Rain must stay out of a wheelchair's joystick housing. The part wanted is the seal between its printed shell and lid; 40 a year.

Joint plane, with zero at the middle of the rear edge:
- The housing is 153 mm long and 68 mm wide, with 9 mm corner radii.
- The seal lies in a rebate. Its outer wall stands 1.2 mm in from the outside, and the ledge ends 4 mm in.
- Four screws sit at x = 8 and 145, y = ±26. Each passes through a round stop 7 mm in diameter on a boss of 12.4 mm.
- With the lid down on its stops, the gap is 2 mm.

The lid is printed and its screws are up to 137 mm apart, so the seal must close on light pressure. It sees frost and sun, and the lid is opened for service.

Light pressure on a printed lid rules out solid rubber. Closed-cell EPDM foam yields easily, doesn't soak up water and stands frost and sun. I take 3 mm sheet: in the 2 mm gap it is squeezed by a third, and the stops keep it from being crushed further.

The outline stays 0.2 mm inside the rebate's wall, so it drops in without buckling. The inner edge follows the ledge, which makes a band 2.6 mm wide. At each screw the band joins a ring with a 7.4 mm hole round the stop, so water that comes down the screw is stopped as well.

The ledge has no wall on its inner side, and along the housing the band runs free for 125 mm between two rings. Loose, it could slip inward and let rain in, so I take the sheet with a self-adhesive back and stick it to the ledge.

A narrow loop like this is cut in one piece by laser. It has no joint that could leak, and 40 a year don't pay for a die.

CAD program (CadQuery, mm):

```python
"""Control gasket. Closed-cell foam, squeezed by a third."""

import cadquery as cq

GASKET_T = 3
CONTROL = (153, 68, 61)
CONTROL_SCREWS = [(x, y) for x in (8, 145) for y in (-26, 26)]
CONTROL_LIP, CONTROL_LAND, CONTROL_BOSS_R, CONTROL_STOP_D = 1.2, 4, 6.2, 7  # the gasket lies between lip and land, both from the outside


def control_plate(inset):
    return (
        cq.Workplane("XY")
        .center(CONTROL[0] / 2, 0)
        .rect(CONTROL[0] - 2 * inset, CONTROL[1] - 2 * inset)
        .extrude(GASKET_T)
        .edges("|Z")
        .fillet(9 - inset)
    )


bosses = cq.Workplane("XY").pushPoints(CONTROL_SCREWS).circle(CONTROL_BOSS_R).extrude(GASKET_T)
stops = cq.Workplane("XY").pushPoints(CONTROL_SCREWS).circle(CONTROL_STOP_D / 2 + 0.2).extrude(GASKET_T)

opening = control_plate(CONTROL_LAND).cut(bosses)
result = control_plate(CONTROL_LIP + 0.2).cut(opening).cut(stops)
```
